- First link of a robot thumb: it swings in the palm, and carries the rest of the thumb on a second axis that crosses the first.
- Datum: root axis z, origin midway between its bearings, y toward the back.
- Palm: bearings 4 x 8 x 3 start at z = ±16.0. The pocket behind has a radius of 11.6. Swing -45 to 33°; a rib in the pocket, at z = -11.8 to -7.3, meets the link's flat back 2° past 33°.
- Root tendons wind at radius 7 in the plane z = -14.
- Next link: axis along x at y = -8, z = -2. Tongue 11 wide, radius 7.8, with bearings 4 x 8 x 3 from 5.7 off its middle. It swings from 24 to 97° forward of +z. Tracks in its flanks, 0.8 deep beyond a radius of 4.4, take two lugs in the fork, which stop it 2° past each end. It goes in from the front without tools, and must come free unharmed when knocked.
- Six more tendons come from the palm behind, between z = -8.4 and 5, and pass on to that tongue. The root's swing should hardly change their length.
- At stall four tendons pull 102 N each, together about 280 N on the lower bearing.
- 200 a year.

The six passing tendons decide the middle. They go through a slit close to the root axis, between two 2 x 24 steel pins that lie only 1.4 behind it, so the swing hardly alters their length. The pins are laid in from behind, into a bed open to the back.

In front, two cheeks form a fork for the next link, with seats that open forward, against the tendons' pull. The body is 20.8 wide, which leaves 1.55 outside each bearing's outer ring and 1.35 outside its inner ring, but only 0.95 where a dimple in the +x cheek overlaps the seat, and its rounded rear corners swing at a radius of 10.7 inside the pocket's 11.6. A disc at the lower end carries the root tendons' groove.

It is solid PLA, printed on its back so that layers run along the 4 mm stubs. They are the weak spot: 280 N × 1.5 / 6.3 mm³ = 67 MPa, over what PLA should bear. At a fifth of stall it is 13 MPa. Stalling all four drives together must be barred until a test clears it, and so must stalling three, which still makes about 225 N and 54 MPa. Until then the servos' current limits must hold each of the four to a third of its stall torque, which makes 22 MPa.

The model, in build123d:

```python
"""Thumb root link."""

from functools import cache
from math import cos, radians, sin, sqrt
from build123d import *

FIT = 0.2  # play between printed faces
BOND = 0.1  # play across a glued seat
SNAP = 0.1
LIP_W, LIP_LAND = 1.1, 0.4  # a lip runs so far from its seat's open edge, where the wall can spring, and is two layers high
END_PLAY = 0.3  # of a joint between its seats
BEARING = (4, 8, 3)  # MR84ZZ: bore, outside, width
TENDON_D = 0.4
KNOT_D = 2.4  # pocket for a stopper knot
TONGUE_R = 7.8
WIND_R = 7
THUMB_SPREAD_HALF = 5.5
COLLAR_D, COLLAR_T = 5, 0.2  # shoulder for the inner ring
GUIDE_GAP = 2.8
THUMB_PIN = 24
STOP_LUG, STOP_GAP = (25, 50), 0.3  # the lugs in the fork, by their angles from its floor toward +z, and their play
TRACK_R, TRACK_DEEP = 4.4, 0.8  # the lugs' tracks in a tongue's flanks
ROOT_HALF = 15.8
ROOT_W = 10.4
SPREAD_AT = (-8, -2)
CHEEK_R = 6.5
ROOT_END_T = 3.6
ROOT_PIN_Y = 1.4
ROOT_BACK_Y = 3.2
ROOT_DIMPLES, DIMPLE_D = [(-10.4, -5.6), (-5.6, -10)], 1.8  # y, z on the root link's outer cheek
ADD = Mode.ADD
CUT = Mode.SUBTRACT
SIDES = (-1, 1)


def polar(r, angle):
    return r * cos(radians(angle)), r * sin(radians(angle))


def block(xs, ys, zs, mode=ADD):
    """A box between two values on each axis."""
    with Locations((min(xs), min(ys), min(zs))):
        Box(*(abs(b - a) for a, b in (xs, ys, zs)), align=Align.MIN, mode=mode)


def rod(a, b, d, mode=CUT):
    """A round hole or boss from a to b."""
    way = Vector(b) - Vector(a)
    add(Solid.make_cylinder(d / 2, way.length, Plane(a, z_dir=way)), mode=mode)


def outline(points=(), discs=(), blends=None):
    """A sketch of one polygon and of discs (u, v, radius); blends: the radii of its corners, by their numbers."""
    with BuildSketch() as sketch:
        if points:
            turn = sum(a[0] * b[1] - a[1] * b[0] for a, b in zip(points, [*points[1:], points[0]]))
            Polygon(*(points if turn > 0 else points[::-1]), align=None)
        for k, r in (blends or {}).items():
            fillet(sketch.vertices().sort_by_distance(points[k])[0], r)
        for u, v, r in discs:
            with Locations((u, v)):
                Circle(r)
    return sketch.sketch


def prism(sketch, axis, span, mode=ADD, at=Location()):
    """Extrudes a sketch along "x" (drawn in y, z), "y" (x, z) or "z" (x, y) over span."""
    plane = {"x": Plane.YZ.offset(min(span)), "y": Plane.XZ.offset(-max(span)), "z": Plane.XY.offset(min(span))}[axis]
    plane = Plane(at * plane.location)
    add(extrude(plane * sketch, abs(span[1] - span[0]), dir=plane.z_dir, mode=Mode.PRIVATE), mode=mode)


def stubs(half, bearing=BEARING, at=Location(), collar=COLLAR_D):
    """Two bearing stubs along x, each behind a shoulder for the inner ring."""
    r, end = bearing[0] / 2, half + COLLAR_T + bearing[2] - 0.1
    profile = outline([(half - 0.5, 0), (half - 0.5, collar / 2), (half + COLLAR_T, collar / 2), (half + COLLAR_T, r), (end - 0.3, r), (end, r - 0.3), (end, 0)])
    stub = Solid.revolve(profile.face(), 360, Axis.X)
    add([stub.moved(at), stub.moved(at * Rot(0, 0, 180))])


def seat_outline(bearing, reach, flare, snap):
    """An arc seat whose lips let the bearing snap in from above."""
    r = bearing[1] / 2
    lip = sqrt(r * r - (r - snap) ** 2)
    side = [(r - snap, 0), (r - snap, lip + LIP_LAND), *([(r + FIT, lip + 0.8), (r + FIT + flare, lip + 0.8)] if flare else [(r + FIT, lip + 2)]), (r + FIT + flare, reach)]
    return outline(side + [(-u, v) for u, v in side[::-1]], [(0, 0, r)])


def seats(half, at=Location(), bearing=BEARING, reach=12, flare=0, snap=SNAP):
    """The two seats of a fork about x, for a tongue of that half width; their floors are relieved for the inner rings."""
    floor = half + COLLAR_T + bearing[2] + END_PLAY / 2
    with Locations(at, at * Rot(0, 0, 180)):
        prism(seat_outline(bearing, reach, flare, snap), "x", (half, floor), CUT)
        block((half + COLLAR_T + LIP_W, floor), (-bearing[1] / 2, bearing[1] / 2), (0, bearing[1] / 2), CUT)  # behind the lips the mouth is as wide as the bearing
        rod((floor, 0, 0), (floor + FIT, 0, 0), sum(bearing[:2]) / 2)


def spot(frame, point):
    return (frame * Pos(point)).position


X_TO_Z = Rot(0, -90, 0)


def tendon_groove(x, half, at=Location()):
    """The groove round the disc that the root's own tendons wind in, and the pocket in front for their knots."""
    r = WIND_R - TENDON_D / 2
    profile = outline([(x - 0.4, r), (x + 0.4, r), (x + 0.7, r + 0.6), (x + 0.7, TONGUE_R + 0.2), (x - 0.7, TONGUE_R + 0.2), (x - 0.7, r + 0.6)])
    add(Solid.revolve(profile.face(), 360, Axis.X).moved(at * Rot(-90, 0, 0)), mode=CUT)
    rod(spot(at, (x - KNOT_D / 2 + 0.2, 0, WIND_R)), spot(at, (half + 0.1, 0, WIND_R)), KNOT_D)


def stop_sector(first, last, r):
    """Beyond r from a joint's axis, between two angles from its -z."""
    return outline([(0, 0), *(polar(2 * TONGUE_R, first - 90 + (last - first) * k / 4) for k in range(5))]) - outline(discs=[(0, 0, r)])


def tongue_room(room, half, at):
    """Cuts a fork's room for a tongue, but for a lug in each corner of its floor."""
    between = half - TRACK_DEEP + STOP_GAP
    prism(room, "x", (-between, between), CUT, at)
    for s in SIDES:
        prism(room - stop_sector(*STOP_LUG, TRACK_R + STOP_GAP), "x", (s * between, s * (half + STOP_GAP)), CUT, at)


ROOT_GROOVE = Pos(0, 0, ROOT_END_T / 2 - ROOT_HALF) * Rot(90, 0, 0) * Rot(0, 0, -90)  # x down the root axis, z toward the thumb


@cache
def make_thumb_root_link():
    y, z = SPREAD_AT
    inner, seat = ROOT_HALF - ROOT_END_T, Pos(0, y, z) * Rot(90, 0, 0)
    with BuildPart() as part:
        prism(outline([(ROOT_BACK_Y, -inner), (ROOT_BACK_Y, ROOT_HALF), (-3.4, ROOT_HALF), (-4.6, inner - 2), (y - CHEEK_R * 0.7, z + CHEEK_R * 0.7), (y - CHEEK_R * 0.7, z - CHEEK_R * 0.7), (-6.5, -inner)],
                      [(y, z, CHEEK_R)]), "x", (-ROOT_W, ROOT_W))
        fillet([e for f in part.faces().filter_by(Axis.X) for e in f.edges()], 0.8)
        prism(outline([(-6.5, 3), (-3.6, 5.8), (3.6, 5.8), (6.5, 3)]), "z", (-inner, ROOT_HALF))
        rod((0, 0, -ROOT_HALF), (0, 0, -inner + 0.2), 2 * TONGUE_R, ADD)
        stubs(ROOT_HALF, at=X_TO_Z)
        tongue_room(outline([(v - z, y - u) for u, v in ((0.1, -inner + 1), (0.1, inner), (-20, inner), (-20, -inner + 1))]), THUMB_SPREAD_HALF, seat)
        seats(THUMB_SPREAD_HALF, seat)
        # the tendons' slit; its two pins are laid in from behind, close to the root's axis
        side, r = GUIDE_GAP / 2, 1 + BOND / 2
        block((-side - 0.7, side + 0.7), (-1, ROOT_PIN_Y), (inner - THUMB_PIN - BOND, inner), CUT)
        bed = outline([(-side - r, ROOT_PIN_Y), (side + r, ROOT_PIN_Y), (side + r, ROOT_PIN_Y + r), (6, 6.2), (-6, 6.2), (-side - r, ROOT_PIN_Y + r)], [(s * side, ROOT_PIN_Y, r) for s in SIDES])
        prism(bed, "z", (inner - THUMB_PIN - BOND, inner), CUT)
        tendon_groove(0, ROOT_END_T / 2, ROOT_GROOVE)
        with Locations([(ROOT_W, *at) for at in ROOT_DIMPLES]):
            rod((-0.6, 0, 0), (0, 0, 0), DIMPLE_D)
    return part.part


result = make_thumb_root_link()
```
